- Turning top of a small outrunner motor; it carries the propeller. Heights are above the motor's mounting face.
- Steel ring below: 27.2 outside, with a spigot of 26.27 from 10.5 to 12, pressed into this part.
- Fourteen arc magnets of 20 degrees, radius 11.15 to 12.18, tops at 12.8; this part spaces them evenly.
- Shaft: 3.02 mm seat from 12.8 to 16.8, above a 4.3 mm collar.
- Fixed parts inside: windings up to 12.0, bearing boss up to 12.3. The windings need air.
- Propeller: seat at 18.5, hub 6.5 high with a 5.1 bore, chamfered 0.5 at the seat, held by an M5 nut with 6 mm of right-hand thread.
- Runs anticlockwise from above, up to 25,500 rpm; thrust 6 N, torque 0.08 N m.
- Made 4,000 times a year.

Magnets, shaft and propeller must share one axis at 25,500 rpm, so the bell is turned, in two set-ups, and then vented and pocketed on the mill. The material is 7075-T6, because a thin rim takes a press fit.

The rim is bored 26.2, which is 0.07 mm tight on the ring. Even if the ring did not give, that is 0.07 / 26.2 x 71,700 = 192 MPa, against a yield of about 500.

Fourteen pockets, 0.7 deep and 20.4 degrees wide, take the magnets' ends and space them without a jig. The ceiling at 12.8 clears the boss by 0.5 mm.

The M5 stud is one piece with the bell. The shaft's hole stops at 17.5, below the propeller's seat, so the stud stays solid, and a 0.4 mm fillet eases its root. Its first 3.5 mm are plain and centre the propeller; it ends at 30, giving the nut 5 mm. Six openings between 2.4 mm spokes let air through.

The model, in CadQuery:

```python
"""Right-hand bell."""

from math import asin, cos, degrees, radians, sin
import cadquery as cq

WINDOW_R = 1.4
MAGNETS = 14
MAGNET_ARC = 20
COMB_D, COMB_POCKET_D, COMB_PLAY, COMB_CORNER = 22.6, 26.1, 0.4, 0.55  # pockets in the bell space the magnets; the play is in degrees
BELL_D, BELL_Z, BELL_SHOULDER, BELL_BEVEL = 27.6, 10.5, 13.8, 0.7
BELL_SEAT_D, BELL_SEAT_Z, BELL_CEILING = 26.2, 12.1, 12.8
BELL_WINDOW = (4.8, 11.2, 2.4, 6)
PROP_SEAT_D = 9.2
PROP_Z = 18.5
STUD_D = 5
STUD_TOP = 30
STUD_ROOT = 0.4
SHAFT_D = 3
SHAFT_PILOT, SHAFT_FLOOR = 2.9, 17.5  # the shaft's hole ends under the stud
EDGE = 0.3


def clock(radius, angle):
    """A point (x, y) at an angle from +Y toward +X."""
    return radius * sin(radians(angle)), radius * cos(radians(angle))


def turned(*profile):
    """A solid of revolution about Z from points (radius, height)."""
    return cq.Workplane("XZ").polyline(profile).close().revolve(360, (0, 0, 0), (0, 1, 0))


def sector(inner, inner_half, outer, outer_half, z, height, corner):
    """A ring segment about +X with rounded corners; the half angles are in degrees."""
    return (
        cq.Workplane("XY", origin=(0, 0, z))
        .moveTo(*clock(inner, 90 + inner_half))
        .lineTo(*clock(outer, 90 + outer_half))
        .threePointArc((outer, 0), clock(outer, 90 - outer_half))
        .lineTo(*clock(inner, 90 - inner_half))
        .threePointArc((inner, 0), clock(inner, 90 + inner_half))
        .close()
        .extrude(height)
        .edges("|Z")
        .fillet(corner)
    )


def vent(inner, outer, spoke, count):
    """One opening between the spokes of the bell."""
    inner_half = 180 / count - degrees(asin(spoke / 2 / inner))
    outer_half = 180 / count - degrees(asin(spoke / 2 / outer))
    return sector(inner, inner_half, outer, outer_half, BELL_CEILING, PROP_Z - BELL_CEILING, WINDOW_R)


def comb_pocket(outer=COMB_POCKET_D / 2):
    """Takes the end of one magnet, and is open toward the stator."""
    half = (MAGNET_ARC + COMB_PLAY) / 2
    return sector(COMB_D / 2 - 1, half, outer, half, BELL_SEAT_Z, BELL_CEILING - BELL_SEAT_Z, COMB_CORNER)


rim, stud, bore, pilot = BELL_D / 2, STUD_D / 2, SHAFT_D / 2, SHAFT_PILOT / 2
bell = turned(
    (0, SHAFT_FLOOR), (pilot, SHAFT_FLOOR), (pilot, SHAFT_FLOOR - 0.5), (bore, SHAFT_FLOOR - 0.5), (bore, BELL_CEILING + EDGE), (bore + EDGE, BELL_CEILING),
    (COMB_D / 2, BELL_CEILING), (COMB_D / 2, BELL_SEAT_Z), (BELL_SEAT_D / 2, BELL_SEAT_Z), (BELL_SEAT_D / 2, BELL_Z), (rim, BELL_Z), (rim, BELL_SHOULDER),
    (rim - BELL_BEVEL, BELL_SHOULDER + BELL_BEVEL), (rim - 2 * BELL_BEVEL, BELL_SHOULDER + BELL_BEVEL), (PROP_SEAT_D / 2, PROP_Z), (stud, PROP_Z), (stud, STUD_TOP - 0.6),
    (stud - 0.6, STUD_TOP), (0, STUD_TOP),
)
bell = (
    bell.edges("%CIRCLE")
    .filter(lambda e: abs(e.radius() - stud) < 0.01 and abs(e.Center().z - PROP_Z) < 0.01)
    .fillet(STUD_ROOT)
)

window, windows = vent(*BELL_WINDOW), BELL_WINDOW[3]
for i in range(windows):
    bell = bell.cut(window.rotate((0, 0, 0), (0, 0, 1), i * 360 / windows))

pocket = comb_pocket()
for i in range(MAGNETS):
    bell = bell.cut(pocket.rotate((0, 0, 0), (0, 0, 1), i * 360 / MAGNETS))

result = bell
```
